Inside a table-top watch winder, a sloping panel hides the drive and carries it, together with the turning cup and a setting knob. Datum: the cup's axis at the panel's upper face; y up the slope, which is 30 degrees; mm.

- Case inside: 162 wide. Upright front and back walls meet the upper face at y -110.7 and 72.9. The panel is lowered from above.
- Cleats under both sides, middles at x ±73, inner edges at ±63; screws 3 x 16, countersunk, at y 35 and -83. The cleats lie 6 below the upper face.
- Drive, hung from below: collar up to 16.5 across on the axis; three 2.9 mm screws on a radius of 22, at 90, 210 and 330 degrees.
- Knob's switch at (46, -77): M10 bush 8 long, body 26 across below, locating peg 2.8 across and 10.5 to the right. A nut and washer take 2.5, a dial 0.8.
- A press on the cup brings 20 N at any slant, 61 off the axis and 59 up.
- Cherry on top; 10,000 a year.

The panel shows whenever the case is open, so it is cherry-veneered MDF, routed, and 6 mm thick to lie on the cleats. The press is its worst load. Its lever to the cleats' level is at most 89 mm, so it puts at most 10 + 20 x 89 / 126 = 24 N on one cleat and bends the middle by 24 x 63 = 1,510 N mm. Across the section through the holes, about 161 mm, that is 1.6 MPa.

The front and rear ends are bevelled 30 degrees from square, so that they stand upright in the case. The panel then drops straight in, with 0.3 mm of play all round.

The switch's bush is 8 mm long. Six millimetres of board, the dial and the nut would need 9.3 mm, so a 28 mm recess from below thins the board to 3 mm there. A 3.1 mm hole takes the peg. The collar passes a 19 mm hole with over 1 mm of clearance, and the screws pass 3.2 mm holes.

CAD program (OpenSCAD, mm):

```openscad
// Deck.

$fn = 96;

SIZE = 180;
WALL = 9;
BACK = 12;  // thickness of the case's back wall
SLOPE = 30;
HALF = SIZE / 2;
INNER = SIZE / 2 - WALL;
RISE = tan(SLOPE);
DECK_T = 6;
DECK_SUNK = 9;
DECK_PLAY = 0.3;
CUP_UPHILL = 12;
function along_deck(y) = (y - DECK_SUNK * sin(SLOPE)) / cos(SLOPE) - CUP_UPHILL;
DECK_FRONT = along_deck(DECK_PLAY - INNER);
DECK_REAR = along_deck(HALF - BACK - DECK_PLAY);
CLEAT_W = 20;
CLEAT_Y = -24;
CLEAT_SUNK = 2;
CLEAT_X = INNER + CLEAT_SUNK - CLEAT_W / 2;
DECK_SCREW_Y = 59;
DECK_SCREWS = [for (i = [-1, 1], j = [-1, 1]) [i * CLEAT_X, CLEAT_Y + j * DECK_SCREW_Y]];
COLLAR_HOLE = 19;
SCREW_HOLE = 3.2;
SCREW_SINK = 6;
KNOB_AT = [46, -77];
SWITCH_HOLE = 10.2;
SWITCH_RECESS = 28;
SWITCH_PANEL = 3;
PEG_X = 10.5;
PEG_HOLE = 3.1;
MOUNT_R = 22;

lean = DECK_T * RISE;  // the ends stand upright in the case
eps = 0.01;

module hole(d) {
    translate([0, 0, -DECK_T - eps])
        cylinder(h = DECK_T + 2 * eps, d = d);
}

module csk_hole(d, sink) {
    hole(d);
    translate([0, 0, -sink / 2])
        cylinder(h = sink / 2 + eps, r1 = 0, r2 = sink / 2 + eps);
}

module recess() {
    translate([KNOB_AT[0], KNOB_AT[1], -DECK_T - eps])
        cylinder(h = DECK_T - SWITCH_PANEL + eps, d = SWITCH_RECESS);
}

module deck() {
    difference() {
        rotate([90, 0, 90])
            linear_extrude(height = 2 * (INNER - DECK_PLAY), center = true)
                polygon([
                    [DECK_FRONT, 0],
                    [DECK_FRONT - lean, -DECK_T],
                    [DECK_REAR - lean, -DECK_T],
                    [DECK_REAR, 0]
                ]);
        hole(COLLAR_HOLE);
        for (a = [90, 210, 330])
            rotate(a) translate([MOUNT_R, 0]) hole(SCREW_HOLE);
        for (p = DECK_SCREWS)
            translate(p) csk_hole(SCREW_HOLE, SCREW_SINK);
        translate(KNOB_AT) hole(SWITCH_HOLE);
        translate([KNOB_AT[0] + PEG_X, KNOB_AT[1]]) hole(PEG_HOLE);
        recess();
    }
}

deck();
```
